This wall shuts a drone's engine off from its tank. It is two identical layers glued together; design one layer, 60 a year. A thin metal fire face covers the rear.

Points are (sideways to port, height above the feet), in mm:
- Engine mounts, M5: (±28, 321 and 389).
- Leg bracket, M6: (±26, 178 and 208).
- Frame tabs, 4 thick, 24 high, 7.5 long: (±74, 190 and 285).
- Grommets for 9 mm holes: (−32, 420), (140, 388), (0, 236).
- 2.9 mm tapping screws: (−24, 269 and 291), (35 and 105, 420), (±122, 272), (±110, 350), (±54, 205).

The shell's inside runs from about 150 to 468 high; the wing-root plates stand at ±218. Landing puts 670 N upward on feet 27 mm behind the wall, and the propeller pushes forward with 140 N. Expect petrol and warmth.

Two jobs compete here: a tight barrier and a hard point for engine and leg. I use 4 mm birch plywood, laser-cut and varnished against petrol. Two layers make 8 mm, enough to swallow the 7.5 mm tabs without them standing out under the metal face.

Landing is the hardest load. The feet stand 27 mm behind the wall, so 670 N also tries to tip the bracket: 670 × 27 / 30 = 600 N, or 300 N of pull on each of two bolts. The upward load bears on four M6 bolts at 670/(4 × 6 × 8) = 3.5 MPa.

There are no windows for lightness. The only openings are screw holes, slots that the tabs fill, and three 9 mm ways for grommets. The tapping screws get 2.2 mm pilots and bite in the wood. At the wall's rear the outline leaves 0.3 mm for glue against the shell, and 0.15 mm round the ears, one on each side, that close the hollow wing roots. The belly rises toward the rear, by about 4 mm over the wall's thickness, so at the front layer's face the gap under the wall grows to about 4.5 mm. A thin glue line won't shut that: fill it with a fillet of elastic polyurethane, or petrol and flame can pass.

The model, in FreeCAD:

```python
"""Firewall."""

import math
import FreeCAD as App
import Part
from FreeCAD import Vector

BOND = 0.15  # glue line
SEAM = 0.15  # half the gap between two shells
PLAY = 0.2  # slots and printed seats
PLY = 4
PILOT = 2.2
CLEAR = {3: 3.4, 4: 4.5, 5: 5.5, 6: 6.6}  # clearance holes
NOSE_Z, CHINE_RISE, POD_WALL = 232, (280, 560), 1.5  # the chine, where the two shells meet, rises from the nose to the wing
LEAN = {1: 0.08, -1: 0.15}  # of back and belly at the chine
POD = [  # y, half width, belly, back, fullness of belly and of back, width of the shoulder, depth of the waist under it
    (88, 9, 223, 241, 2, 2, 0, 0), (104, 28, 208, 262, 2.1, 2, 0, 0), (145, 58, 183, 298, 2.2, 2, 0, 0), (215, 95, 158, 343, 2.3, 2.1, 0, 0),
    (305, 130, 137, 386, 2.3, 2.15, 0, 0), (410, 157, 119, 420, 2.4, 2.25, 2, 0), (520, 171, 104, 441, 2.6, 2.4, 19, 8),
    (635, 177, 99, 453, 3, 2.55, 28, 42), (740, 182, 112, 463, 3.2, 2.7, 28, 56), (830, 188, 143, 470, 3.2, 2.85, 24, 62),
    (900, 193, 188, 471, 3, 2.95, 17, 60), (950, 180, 230, 457, 2.8, 2.95, 8, 46), (982, 118, 258, 416, 2.7, 2.8, 2, 24)]
POD_ENDS = (85, 992)
SHOULDER_Y, SHOULDER_RISE, SHOULDER_BAND, WAIST = (400, 760), 76, 50, (-16, 70)  # the waist draws in between these depths under the chine
BLEND, BLEND_SLOPE, BLEND_END_X = (46, 36, 30), 0.1, 70  # ahead of the wing's root, behind it, over and under it; the slope at which it runs out
VENT_AT = (46, 646)
FRAME_X = 72
TRAY_Z = 306
FIREWALL_Y, FIREWALL, FIREWALL_FACE = 829, 2 * PLY, 0.5  # two plies, glued, and faced with aluminium
ENGINE_WALL = FIREWALL_Y + FIREWALL + FIREWALL_FACE
FIREWALL_TABS = (190, 285)
TAB = 24
FRAME_OUT = FRAME_X + PLY
IGNITION_WAY = (140, 388)
THROTTLE_WAY = (0, 236)
FIREWALL_HOLE = 9
TEE_BOLT_X = 26
TEE_BOLT_Z = (178, 208)
WING_Z, ROOT_X, TIP_X, ROOT_CHORD, TIP_CHORD, DROOP = 280, 226, 1730, 340, 240, 0.8  # each wing falls toward its tip
SPAR_Y, SPAR_SHARE, WING_THICKNESS, WING_CAMBER, SKIN = 672, 0.3, 0.14, 0.02, 0.5
ROOT_FACE = ROOT_X - PLAY
ROOT_PLATE = 8
STANDARD = {"case": (40.4, 20), "axis": 10.1, "down": 26.7, "seat": 13.5, "arm": 25}
AILERON = {"horn": 30, "run": 75}
LINK = math.hypot(AILERON["run"], AILERON["horn"] - STANDARD["arm"])  # the throttle's is the same
THRUST_Z = 355
ENGINE_LUGS = (56, 68)
THROTTLE_AT = (55, -52)
THROTTLE_X = 22
THROTTLE_LEAN = 10
DUCT_EARS = [(122, 272), (110, 350), (54, 205)]
IGNITION_AT, IGNITION = (70, 420), (58, 38, 24)
TANK = (200, 234, 100)
FITTING = (10, 8)
TANK_PAD = 2
FLANGE = (12, 2)  # the mounting ears of bought boxes
FAR = 2500


def around(middle, size):
    return middle - size / 2, middle + size / 2


def corners(width, length, middle=(0, 0)):
    return [(x, y) for x in around(middle[0], width) for y in around(middle[1], length)]


def block(xs, ys, zs):
    size = [abs(r[1] - r[0]) for r in (xs, ys, zs)]
    return Part.makeBox(*size, Vector(min(xs), min(ys), min(zs)))


def holes(points, d):
    return [Part.makeCylinder(d / 2, PLY, Vector(x, FIREWALL_Y, z), Vector(0, 1, 0)) for x, z in points]


def curve(points):
    spline = Part.BSplineCurve()
    spline.interpolate(Points=points, Parameters=[float(k) for k in range(len(points))])
    return spline.toShape()


def outline(*runs):
    """A closed wire: a spline through each run of points, and straight lines from one run to the next."""
    edges = []
    for run, following in zip(runs, runs[1:] + runs[:1]):
        edges.append(curve(run))
        if (run[-1] - following[0]).Length > 1e-6:
            edges.append(Part.makeLine(run[-1], following[0]))
    return Part.Wire(edges)


def steps(first, last, count):
    return [first + (last - first) * k / count for k in range(count + 1)]


def ease(value, first, last):
    """0 up to first, 1 from last on, and a smooth step between."""
    t = min(max((value - first) / (last - first), 0), 1)
    return t * t * (3 - 2 * t)


def chine(y):
    return NOSE_Z + (WING_Z - NOSE_Z) * ease(y, *CHINE_RISE)


def pod_angle(y):
    """A measure along the pod that spreads its round ends out."""
    return math.acos(1 - 2 * (y - POD_ENDS[0]) / (POD_ENDS[1] - POD_ENDS[0]))


def pod_row(y):
    """The row at any station, on fair curves through the given ones."""
    knots, last = [pod_angle(row[0]) for row in POD], len(POD) - 1
    k = min(max(sum(knot <= pod_angle(y) for knot in knots), 1), last)
    step = knots[k] - knots[k - 1]
    t = (pod_angle(y) - knots[k - 1]) / step

    def rates(i):
        a, b = max(i - 1, 0), min(i + 1, last)
        return [(q - p) * step / (knots[b] - knots[a]) for p, q in zip(POD[a], POD[b])]

    return [a + (b - a) * ease(t, 0, 1) + t * (1 - t) * (p * (1 - t) - q * t) for a, b, p, q in zip(POD[k - 1], POD[k], rates(k - 1), rates(k))][1:]


def pod_depth(y, side):
    """From the chine to the back (side 1) or the belly (side -1), and that half's fullness."""
    _, belly, back, below, above, *_ = pod_row(y)
    return (back - chine(y), above) if side > 0 else (chine(y) - belly, below)


def flank(y, z, side):
    """The pod's half width at a height. The shoulder swells out of the back over the wing's root, and the waist draws in under it."""
    half, *_, shoulder, waist = pod_row(y)
    (depth, n), rise = pod_depth(y, side), side * (z - chine(y))
    if side > 0:
        ledge = SHOULDER_RISE * ease(y, *SHOULDER_Y)
        half += shoulder * (1 - ease(rise, ledge, ledge + SHOULDER_BAND))
    else:
        half += shoulder - waist * (ease(rise, *WAIST) - ease(0, *WAIST))
    return (half - LEAN[side] * rise) * (1 - min(abs(rise) / depth, 1) ** n) ** (1 / n)


def skin_x(y, z, depth=0.0, side=None):
    """The same, at a depth under the skin."""
    x, aft, up = (flank(y + dy, z + dz, side or (1 if z >= chine(y) else -1)) for dy, dz in ((0, 0), (0.1, 0), (0, 0.1)))
    return x - depth * math.hypot(1, (aft - x) / 0.1, (up - x) / 0.1)


def arch(y, side):
    """Points over the back or under the belly, from just past one chine to just past the other."""
    (depth, n), quarter = pod_depth(y, side), []
    for angle in steps(-math.pi / 40, math.pi / 2, 21):
        c, s = math.cos(angle), math.sin(angle)
        z = chine(y) + side * depth * s * (abs(c) ** n + abs(s) ** n) ** (-1 / n)
        quarter.append(Vector(flank(y, z, side) if c > 1e-6 else 0, y, z))
    return quarter + [Vector(-p.x, p.y, p.z) for p in quarter[-2::-1]]


def inset_arch(y, side, wall):
    """An arch, moved in by a wall measured square to the surface."""
    points, aft, moved = arch(y, side), arch(y + 0.1, side), []
    for k, p in enumerate(points):
        tangent = points[min(k + 1, len(points) - 1)] - points[max(k - 1, 0)]
        tangent.normalize()
        normal = Vector(tangent.z, 0, -tangent.x) * side
        moved.append(p - normal * (wall * math.hypot(1, (aft[k] - p).dot(normal) / 0.1)))
    return moved


def root_blend(wall):
    """From the port wing's root into the flank: the root's section swells until it lies in the pod's skin."""
    def swollen(share):
        nose, level, chord, thickness, camber = wing_foil(ROOT_X)
        ahead, behind, over = (size * share for size in BLEND)
        length, deep = chord + ahead + behind, thickness * chord + 2 * over
        foil, end = (nose - ahead, level, length, deep / length, camber * chord / length), 1 - wall / (1.4 * deep)
        upper, lower = (foil_side(foil, k, wall, end) for k in (1, -1))
        return upper[::-1] + lower[1:]

    root, run_out = ROOT_FACE + wall / 2, 2 * BLEND[2] * BLEND_SLOPE
    gaps, sections = [root - skin_x(y, z, wall) for y, z in swollen(0)], []
    for s in steps(0, 7 / 6, 7):
        points = []
        for (y, z), gap in zip(swollen(s * s), gaps):
            rise = gap * max(1 - s, 0) ** 2 + run_out * s * (1 - s)
            points.append(Vector(skin_x(y, z, wall) + rise, y, z))
        sections.append(outline(points))
    return Part.makeLoft(sections, False, False, False, 8)


def lining(*stations, gap=BOND):
    """The two halves of the outline, as (x, z), that fits inside the shells at all these stations."""
    level, runs = chine(stations[0]), []
    half = min(skin_x(y, level, POD_WALL + gap, side) for y in stations for side in (1, -1))
    for side in (1, -1):
        arches = [inset_arch(y, side, POD_WALL + gap)[2:-2] for y in stations]
        points = [min(((p.x, p.z) for p in row), key=lambda p: math.hypot(p[0], p[1] - level)) for row in zip(*arches)]
        runs.append([(half, level), *points, (-half, level)][::side])
    return runs


def drop(x):
    return (x - ROOT_X) * math.tan(math.radians(DROOP))


def level_foil(x):
    """Leading edge, height, chord, thickness and camber at a station of the wing, before it droops."""
    chord = ROOT_CHORD + (TIP_CHORD - ROOT_CHORD) * (x - ROOT_X) / (TIP_X - ROOT_X)
    return SPAR_Y - SPAR_SHARE * chord, WING_Z, chord, WING_THICKNESS, WING_CAMBER


def wing_foil(x):
    nose, level, *shape = level_foil(x)
    return (nose, level - drop(x), *shape)


def foil_point(foil, u, side, inset=0.0, edge=SKIN + SEAM):
    """(y, z) at the share u of the chord on a NACA four-digit section with a blunt trailing edge."""
    nose, level, chord, thickness, camber = foil

    def rise(u):
        half = 5 * thickness * (0.2969 * u ** 0.5 - 0.126 * u - 0.3516 * u ** 2 + 0.2843 * u ** 3 - 0.1036 * u ** 4)
        middle = camber * (u * (0.8 - u) / 0.16 if u < 0.4 else (0.2 + 0.8 * u - u * u) / 0.36)
        return chord * (middle + side * half) + side * edge * u

    slope = math.atan2(side * (rise(u + 1e-6) - rise(u)), 1e-6 * chord) if u else math.pi / 2
    return nose + u * chord + inset * math.sin(slope), level + rise(u) - side * inset * math.cos(slope)


def foil_side(foil, side, inset=0.0, end=1.0):
    return [foil_point(foil, end * (1 - math.cos(a)), side, inset) for a in steps(0, math.pi / 2, 18)]


def tee_bolts():
    return [(x, z) for x in around(0, 2 * TEE_BOLT_X) for z in TEE_BOLT_Z]


def frame_slot(side):
    return side * (FRAME_X - PLAY / 2), side * (FRAME_OUT + PLAY / 2)


def ears(size, middle):
    """The screws of a bought box with an ear at each end of its length."""
    return around(middle, size + FLANGE[0])


def throttle_servo_at():
    """The throttle servo's shaft, as (x, z), in the plane of its ears."""
    lean = math.radians(THROTTLE_LEAN)
    return THROTTLE_X - STANDARD["seat"], THRUST_Z + THROTTLE_AT[1] - LINK * math.sin(lean)


def bracket_screws():
    at_x, at_z = throttle_servo_at()
    return [(at_x - STANDARD["down"] - 6, z) for z in around(at_z - servo_mid(STANDARD), 22)]


def firewall_ear():
    """The port ear, which reaches into the wing's root, as a face at the engine's side."""
    room = block((0, ROOT_FACE - ROOT_PLATE - BOND), (ENGINE_WALL, FAR), (0, FAR))
    skin = root_blend(POD_WALL + BOND).common(room)
    edges = [e for e in skin.Edges if abs(e.CenterOfMass.y - ENGINE_WALL) < 1e-3]
    lower, upper = sorted(edges, key=lambda e: e.CenterOfMass.z)
    (low_in, low_out), (high_in, high_out) = (sorted((v.Point for v in e.Vertexes), key=lambda p: p.x) for e in (lower, upper))
    inner = Part.makePolygon([low_in, Vector(BLEND_END_X, ENGINE_WALL, low_in.z), Vector(BLEND_END_X, ENGINE_WALL, high_in.z), high_in])
    return Part.Face(Part.Wire([lower, *inner.Edges, upper, Part.makeLine(high_out, low_out)]))


def firewall_blank():
    """It reaches into both wing roots, and has no opening but for screws, two leads and the fuel hose."""
    runs = [[Vector(x, FIREWALL_Y, z) for x, z in run] for run in lining(FIREWALL_Y, ENGINE_WALL, gap=2 * BOND)]
    middle = Part.Face(outline(*runs)).extrude(Vector(0, PLY, 0))
    ear = firewall_ear().translated(Vector(0, FIREWALL_Y - ENGINE_WALL, 0)).extrude(Vector(0, PLY, 0))
    blank = middle.fuse(ear).fuse(ear.mirror(Vector(0, 0, 0), Vector(1, 0, 0))).removeSplitter()
    return blank.cut([
        *holes(corners(*ENGINE_LUGS, (0, THRUST_Z)), CLEAR[5]),
        *holes(tee_bolts(), CLEAR[6]),
        *holes(firewall_ways(), FIREWALL_HOLE),
        *holes(firewall_pilots(), PILOT)])


def firewall_ways():
    return [(TANK_FITTINGS["feed"], BARB_Z), IGNITION_WAY, THROTTLE_WAY]


def ignition_screws():
    return [(x, IGNITION_AT[1]) for x in ears(IGNITION[0], IGNITION_AT[0])]


def duct_screws():
    return [(side * x, z) for side in (1, -1) for x, z in DUCT_EARS]


def firewall_pilots():
    return [*bracket_screws(), *ignition_screws(), *duct_screws()]


def servo_mid(servo):
    """From its shaft to the middle of its case."""
    return servo["case"][0] / 2 - servo["axis"]


TANK_Z = TRAY_Z + PLY + TANK_PAD
BARB_Z = TANK_Z + TANK[2] + FITTING[1]
TANK_FITTINGS = {"feed": -32, "vent": VENT_AT[0], "fill": -48}  # x; all three barbs point aft

slots = [block(frame_slot(side), (FIREWALL_Y, FIREWALL_Y + PLY), around(z, TAB + PLAY)) for side in (1, -1) for z in FIREWALL_TABS]
firewall = firewall_blank().cut(slots)

result = firewall
Part.show(result)
```
